This disc turns the rope drum: it sits inside the drum's gearbox end and takes the torque from the gearbox's hollow shaft.

Stations are along the drum axis from the casing's middle. The drum tube, of S355, has a seat of 235 mm diameter from a shoulder at 170 mm to its open end at 219 mm. The shaft has an involute spline, module 2 with 30 teeth, 20 degrees pressure angle and 64 mm tip diameter, from 173 to 204 mm; its first 4 mm are chamfered. Its shoulder at 221 mm must leave the drum 0.5 mm of float. The gear case's seal boss begins at 224 mm. A coupling sleeve turns on the axis up to 160 mm, and the gearbox's input shaft passes through the disc.

Torque is 16.2 kN x 0.135 m = 2.19 kN m. With the hook low, 13.4 kN of rope pull also rests on the spline. At assembly the drum is lowered onto the upright shaft. We build 2000 hoists a year, one disc in each.

A wide, thin web and a long hub belong together here, and turning them from one block would waste most of it. I forge the disc in S355, which welds well to the drum tube.

The web is 16 mm thick and rests on the tube's shoulder. Its outer edge has a 4 mm bevel for a weld that is reached from the open end. The torque puts 2.19 kN m / 0.117 m / (735 x 4 mm) = 6 MPa on it. With the hook low, the rope pull adds up to 2 x 13.4 kN / (735 x 4 mm) = 9 MPa. That makes 15 MPa, which is still little for this weld.

The hub runs out to 220.5 mm, which gives the 0.5 mm of float and covers the whole spline. On 27 mm of full teeth, 3.6 mm high, the torque's pressure is 73 kN / (30 x 27 x 3.6 mm) = 25 MPa. With the hook low, the rope pull adds up to 2 x 13.4 kN / (30 x 27 x 3.6 mm) = 9 MPa on the teeth that bear most of it. That makes 34 MPa, about a tenth of the steel's yield strength. The hub is 100 mm across at the web, tapers by 7 degrees to leave the die, and meets the web in a 10 mm radius.

The bore is only roughed before welding. Once the drum is stress-relieved, it is bored in line with the bearing seat at the far end and broached. A 1.5 mm chamfer helps the drum to find the shaft.

CAD program (FreeCAD, mm):

```python
"""Drive disc."""

import FreeCAD as App
import Part
from FreeCAD import Vector
from math import acos, cos, degrees, pi, radians, sin, tan

FORGE_DRAFT = 7
FORGE_FILLET = 5
DISC_D = 235
DRIVE_WEB, DRIVE_HUB, DRIVE_HUB_R = (170, 186), (170, 220.5), 50
DISC_PLAY = 0.2
WELD_BEVEL = 4

DRUM_SPLINE = (2, 30)
SPLINE_PLAY, SPLINE_ADDENDUM = 0.08, 0.8  # mm, and modules by which the teeth of a hub stand inside the pitch circle
DISC_LEAD_IN = 1.5


def polar(r, angle):
    return Vector(r * cos(radians(angle)), r * sin(radians(angle)), 0)


def evenly(count, start=0):
    return [start + k * 360 / count for k in range(count)]


def half_section(*corners):
    """Radii and stations of a piece that is round about z."""
    points = [Vector(x, 0, z) for x, z in corners]
    return Part.Face(Part.makePolygon(points + points[:1]))


def lean(length, angle=FORGE_DRAFT):
    return abs(length) * tan(radians(angle))


def tooth_outline(module, teeth, grown, backlash=0.03, angle=20):
    """Involute teeth, the first on +x; grown gives the broached hole that takes them."""
    pitch_r, pressure = module * teeth / 2, radians(angle)
    base, tip = pitch_r * cos(pressure), pitch_r + module + grown
    root = pitch_r - module * SPLINE_ADDENDUM  # fine teeth have sharp roots
    thickness = pi * pitch_r / teeth - backlash + grown

    def half_angle(r):
        roll = acos(min(base / r, 1))
        return degrees(thickness / (2 * pitch_r) + tan(pressure) - pressure - tan(roll) + roll)

    radii = [root + share * (tip - root) for share in (0, 0.4, 1)]
    edges = []
    for centre in evenly(teeth):
        rise = [polar(r, centre - half_angle(r)) for r in radii]
        fall = [polar(r, centre + half_angle(r)) for r in reversed(radii)]
        following = polar(root, centre + 360 / teeth - half_angle(root))
        edges.append(Part.Arc(*rise).toShape())
        edges.append(Part.LineSegment(rise[-1], fall[0]).toShape())
        edges.append(Part.Arc(*fall).toShape())
        edges.append(Part.LineSegment(fall[-1], following).toShape())
    return Part.Face(Part.Wire(edges))


def lead_in(d, station, way, edge=1):
    """The chamfer at the mouth of a bore that opens that way along z."""
    return Part.makeCone(d / 2, d / 2 + edge, edge, Vector(0, 0, station - way * edge), Vector(0, 0, way))


def spline_bore(size):
    return size[0] * (size[1] - 2 * SPLINE_ADDENDUM)


def spline_hole(size, start, end):
    outline = tooth_outline(*size, SPLINE_PLAY).translated(Vector(0, 0, start))
    return outline.extrude(Vector(0, 0, end - start))


r, (start, web), end = (DISC_D - DISC_PLAY) / 2, DRIVE_WEB, DRIVE_HUB[1]
part = half_section((0, start), (r, start), (r, web - WELD_BEVEL), (r - WELD_BEVEL, web), (DRIVE_HUB_R, web),
                    (DRIVE_HUB_R - lean(end - web), end), (0, end)).revolve(Vector(0, 0, 0), Vector(0, 0, 1), 360)
hub_foot = [e for e in part.Edges if isinstance(e.Curve, Part.Circle)
            and abs(e.Curve.Radius - DRIVE_HUB_R) < 1e-4 and abs(e.Curve.Center.z - web) < 1e-4]
part = part.makeFillet(2 * FORGE_FILLET, hub_foot)
part = part.cut(spline_hole(DRUM_SPLINE, *DRIVE_HUB))
part = part.cut(lead_in(spline_bore(DRUM_SPLINE) - 1, end, 1, edge=DISC_LEAD_IN + 0.5))

result = part
Part.show(result)
```
